The name plate of a boat's sunshade frame sits on the outboard side of a straight, level-looking rung on each side. The rung is an aluminium tube of 42 mm diameter with a 3 mm wall, and about 370 mm of it is free between two uprights. The plate needs a flat face that can be read from the dock, must not overhang the rung above or below, and must not rock, rattle or catch a sleeve. It goes on after the frame has been welded and anodised, when only the outside of the tube can be reached. It sees sun and salt spray; 1000 are needed a year.

A flat plate on a round tube touches along one line and rocks. So the back has a saddle of 21 mm radius, the rung's own, cut 6 mm deep into a 9 mm thick plate. The web left over the crown of the tube is 3 mm.

The face is 138 x 38 mm, which keeps it inside the rung's 42 mm. Rounded corners of 12 mm and a 0.8 mm chamfer help a sleeve to slide over it, though the domed rivet heads stand 1.3 mm proud.

With the tube closed, fixing has to work from outside, so there are two 3.3 mm holes for 3.2 mm blind rivets, 120 mm apart. The rivets grip the 3 mm web and the 3 mm wall, and the saddle stops the plate from turning about their line.

It is milled from 6061-T6 and anodised to match the frame: outline, chamfer and holes from the front, then thickness and saddle from the back.

The part in CadQuery (millimetres):

```python
"""Badge."""

import cadquery as cq

TUBE_D = 42
TUBE_R = TUBE_D / 2
CHAMFER = 0.8
BADGE_L, BADGE_W, BADGE_T, BADGE_R, BADGE_WEB = 138, 38, 9, 12, 3
RIVET_PITCH, RIVET_HOLE = 120, 3.3

# saddle for the rung
saddle = (
    cq.Workplane("YZ", origin=(0, 0, -BADGE_WEB - TUBE_R))
    .circle(TUBE_R)
    .extrude(BADGE_L, both=True)
)

badge = (
    cq.Workplane("XY")
    .rect(BADGE_L, BADGE_W)
    .extrude(-BADGE_T)
    .edges("|Z")
    .fillet(BADGE_R)
    .faces(">Z")
    .edges()
    .chamfer(CHAMFER)
    .cut(saddle)
    .faces(">Z")
    .workplane(origin=(0, 0, 0))
    .pushPoints([(-RIVET_PITCH / 2, 0), (RIVET_PITCH / 2, 0)])
    .hole(RIVET_HOLE)
)

result = badge
```
